Two of these hold the rear axle beam of a robot mower down in its plastic saddles, 28 mm either side of the middle.

- The beam is a channel, open upward, 21 mm wide with 3.8 mm sides. Its top is level with the two posts beside it.
- Posts: 15.5 mm before and behind the beam's middle, 8.6 mm across, each with a pilot hole for a 4.2 mm tapping screw.
- Load: the body hangs on the wheels through this part. With the whole 147 N on one wheel, 170.5 mm from the middle, the nearer clamp sees up to 147 × 198.5 / 56 = 521 N upward.
- Inside a sealed housing, with some condensation.
- 120,000 a year.

Everything it touches lies in one plane, so a flat plate is enough: pierced and blanked in one stroke from galvanised sheet, then tumbled to take off the burr.

The beam's sides press 8.6 mm from the middle and the screws hold at 15.5 mm, so each half bends with 260 N × 6.9 mm = 1.8 N m. At 14 mm wide and 3 mm thick that gives 86 MPa, against a yield that can be as low as 140 MPa in this grade. A 2 mm plate would see 193 MPa and could bend.

The length is 45 mm, which leaves almost 5 mm of metal outside each 4.6 mm hole. Corners have a 4 mm radius. The plate is the same both ways up and both ways round, so it can't be fitted wrongly.

The part in CadQuery (millimetres):

```python
"""Beam clamp. Holds the rear beam down in its saddle."""

import cadquery as cq

CLEARANCE = 4.6  # clearance hole of the 4.2 tapping screw
CLAMP, CLAMP_Y = (14, 45, 3), 15.5  # clamp plates over the rear beam, and their screws from its middle
SIDES = (1, -1)

result = (
    cq.Workplane("XY")
    .box(*CLAMP, centered=(True, True, False))
    .edges("|Z")
    .fillet(4)
    .faces(">Z")
    .workplane(origin=(0, 0, 0))
    .pushPoints([(0, s * CLAMP_Y) for s in SIDES])
    .hole(CLEARANCE)
)
```
